Two sprung contacts in a charging dock pass 0.6 A at 19 V to flat pads under a robot. That makes 100,000 a year. Aim for 1 to 2 N on each pad, after years of daily docking.

Heights from the floor, y from the wall, the robot arriving from −y:

- Seat on the dock's base: z = 4.6, from y = −42 to −55, 7 wide, with two pegs of 1.9 at y = −46 and −51. Their heads are melted over whatever lies on the seat. In front of the seat the base is at z = 2.6. Over the seat, a rib of the cover reaches down to z = 5 from y = −52.7 to −54.3.
- Window in the cover: 8 wide, 12 long, centred on y = −82, rim at z = 8.1.
- The robot's pad, 18 long, stops over the window at z = 9.5. Ahead of the pad the robot's underside is at z = 10, and its front edge is bevelled at about 45° up to z = 12.

Bare feet and damp mops come by, so nothing sharp may face up. A lead is soldered on near the wall end.

A single leaf can be both spring and conductor. Phosphor bronze does both, and a strip 7 x 0.4 is stamped and bent in a progressive die, then nickel-plated against damp.

The leaf lies flat on the seat, with two holes of 2 for the pegs, and runs free for 26.5 to a hump under the window. The hump's flanks stand at 65° with bends of 1.2 inside, so it shows a round back and lets the robot on and off. Its top is at z = 11.8, so the pad presses it down 2.3.

Force: 3 x 110,000 x 0.0373/26.5³ = 0.66 N/mm, times 2.3 = 1.5 N. Stress at the seat's edge: 1.5 x 26.5/0.187 = 213 MPa, well inside what spring-hard bronze bears.

The flat part sinks by about 1.6 of the 2 free beneath it, so it does not ground. The tip points down, inside the cover. The hump's side edges stand 3.7 above the rim, so the die must leave its burr on the underside.

The model, in build123d:

```python
"""Dock contact. A leaf along x, with a hump at its free end. x = 0 is its wall end, at y = -42 in the dock, and x runs away from the wall; z = 0 is the seat, 4.6 above the floor."""

import math
from build123d import *

def polar(r, angle, about=(0, 0)):
    return about[0] + r * math.cos(math.radians(angle)), about[1] + r * math.sin(math.radians(angle))


DRAFT = 0.6
CONTACT_W = 7
CONTACT_T = 0.4
CONTACT_BEND = 1.2
CONTACT_ROOT = -42
CONTACT_RUNS = [(33.8, 65), (5.7, -65), (1.5, -65), (5.1, 0)]
CONTACT_PEGS = (-46, -51)


def flat_face(edges):
    face = Face(Wire(edges))
    return face if face.normal_at().Z > 0 else -face


def outline(*corners):
    """A sketch through corners (x, y), or (x, y, radius) where one is rounded."""
    points, runs = [Vector(c[0], c[1]) for c in corners], []
    for k, (corner, p) in enumerate(zip(corners, points)):
        r = corner[2] if len(corner) > 2 else 0
        a, b = (points[k - 1] - p).normalized(), (points[(k + 1) % len(points)] - p).normalized()
        half = math.radians(a.get_angle(b)) / 2
        runs.append([p + a * (r / math.tan(half)), p + (a + b).normalized() * (r / math.sin(half) - r), p + b * (r / math.tan(half))] if r else [p])
    edges = []
    for run, following in zip(runs, runs[1:] + runs[:1]):
        if len(run) > 1:
            edges.append(Edge.make_three_point_arc(*run))
        if (run[-1] - following[0]).length > 1e-6:
            edges.append(Edge.make_line(run[-1], following[0]))
    return flat_face(edges)


def disc(d, x=0, y=0):
    return flat_face([Edge.make_circle(d / 2, Plane((x, y, 0)))])


def discs(d, places):
    return [disc(d, x, y) for x, y in places]


def merged(first, *others):
    return first.fuse(*others).clean().faces()


def prism(sketch, z0, z1, angle=DRAFT, on=Plane.XY):
    """Extrudes sketches from z0, where they have their size, to z1; they narrow on the way by the draft angle."""
    solids = []
    for face in [f for s in (sketch if isinstance(sketch, list) else [sketch]) for f in s.faces()]:
        with BuildPart() as body:
            extrude(Pos(0, 0, z0) * face, z1 - z0, dir=(0, 0, 1))
            if angle:
                draft(body.faces().filter_by(lambda f: abs(f.normal_at().Z) < 0.1), Plane((0, 0, z0), z_dir=(0, 0, z1 - z0)), angle)
        solids.append(on.location * body.part.solid())
    return solids


def pad(sketch, z0, z1, angle=DRAFT, on=Plane.XY):
    add(prism(sketch, z0, z1, angle, on))


def pocket(sketch, z0, z1, angle=DRAFT, on=Plane.XY):
    add(prism(sketch, z0, z1, angle, on), mode=Mode.SUBTRACT)


def holes(d, places, z0, z1, on=Plane.XY):
    pocket(discs(d, places), z0, z1, 0, on)


def folded(runs, t, r):
    """The section of a strip that starts along +x: runs are (flat length, bend that follows it); a positive bend turns toward +y."""
    at, heading, faces = (0, 0), 0, []
    for length, bend in runs:
        end = polar(length, heading, at)
        faces.append(outline(at, end, polar(t, heading + 90, end), polar(t, heading + 90, at)))
        at = end
        if bend:
            reach = r + t if bend > 0 else -r
            centre = polar(reach, heading + 90, end)
            under, over = ([polar(radius, heading - 90 + bend * k / 2, centre) for k in range(3)] for radius in (reach, reach - t))
            faces.append(flat_face([Edge.make_three_point_arc(*under), Edge.make_line(under[2], over[2]), Edge.make_three_point_arc(*over[::-1]), Edge.make_line(over[0], under[0])]))
            at, heading = under[2], heading + bend
    return merged(*faces)


with BuildPart() as contact:
    pad(folded(CONTACT_RUNS, CONTACT_T, CONTACT_BEND), -CONTACT_W / 2, CONTACT_W / 2, 0, Plane.XZ)
    holes(2, [(CONTACT_ROOT - y, 0) for y in CONTACT_PEGS], 0, CONTACT_T)

result = contact.part
```
